- Holds one small catch wheel just off the floor under a restaurant robot. The wheel touches down when a guest leans on the robot; the foremost two on each robot also start it up the edge of a mat.
- Datum: the wheel's axle, 28 mm above the floor; the wheel is 50 mm across.
- The wheel's hub is 22 mm long, with a bore for an M6 screw that enters from the outer end. The leg stands against the inner end.
- Above: a steel base plate, 4 mm thick, its underside 74 mm over the axle. It can be slotted to suit. A battery drawer slides across its top, so nothing may stand proud there.
- Worst load: 390 N upward at the middle of the hub, together with 200 N sideways at the tread, when it is down on the floor.
- Eight a robot, 1,200 a year.

Sideways force decides the thickness. With the wheel on the floor, its tread is 99 mm below the plate: 200 × 99 + 390 × 14 = 25 N m at the leg's root. A section of 20 × 6 mm takes this and the upward push at 214 MPa, under the 235 MPa yield of S235. At 5 mm it would pass 300 MPa.

That makes the leg a flat strip, laser-cut from 6 mm steel, with no bend. The same 6 mm gives the axle screw six turns of M6 thread, so no nut is needed on the far side.

The lower end is rounded about the axle. At the top, a tab 12 mm wide enters a slot in the base plate and places the leg, while the shoulders either side set its height for welding. The tab is 3.5 mm high in a 4 mm plate, so it ends below the drawer's path.

The model, in FreeCAD:

```python
"""Outrigger leg. Its origin is the wheel's axle, and y points up to the base plate."""

import FreeCAD as App
import Part
from FreeCAD import Vector

BASE_Z = 102
OUTRIGGER_D = 50
OUTRIGGER_GAP = 3  # to the floor
OUTRIGGER_Z = OUTRIGGER_D / 2 + OUTRIGGER_GAP
LEG, LEG_T = 20, 6
LEG_TAB = (12, 3.5)


def holes(*groups):
    """Circles for the groups (diameter, places)."""
    return [Part.Face(Part.Wire(Part.makeCircle(d / 2, Vector(*place)))) for d, places in groups for place in places]


def plate(outline, thickness, *groups):
    up = Vector(0, 0, thickness)
    part = Part.Face(outline).extrude(up)
    return part.cut([hole.extrude(up) for hole in holes(*groups)])


reach = BASE_Z - OUTRIGGER_Z
end = Part.Arc(Vector(-LEG / 2, 0), Vector(0, -LEG / 2), Vector(LEG / 2, 0)).toShape()
sides = Part.makePolygon([
    Vector(LEG / 2, 0),
    Vector(LEG / 2, reach),
    Vector(LEG_TAB[0] / 2, reach),
    Vector(LEG_TAB[0] / 2, reach + LEG_TAB[1]),
    Vector(-LEG_TAB[0] / 2, reach + LEG_TAB[1]),
    Vector(-LEG_TAB[0] / 2, reach),
    Vector(-LEG / 2, reach),
    Vector(-LEG / 2, 0),
])
outline = Part.Wire([end] + sides.Edges)

result = plate(outline, LEG_T, (6, [(0, 0)]))  # M6
Part.show(result)
```
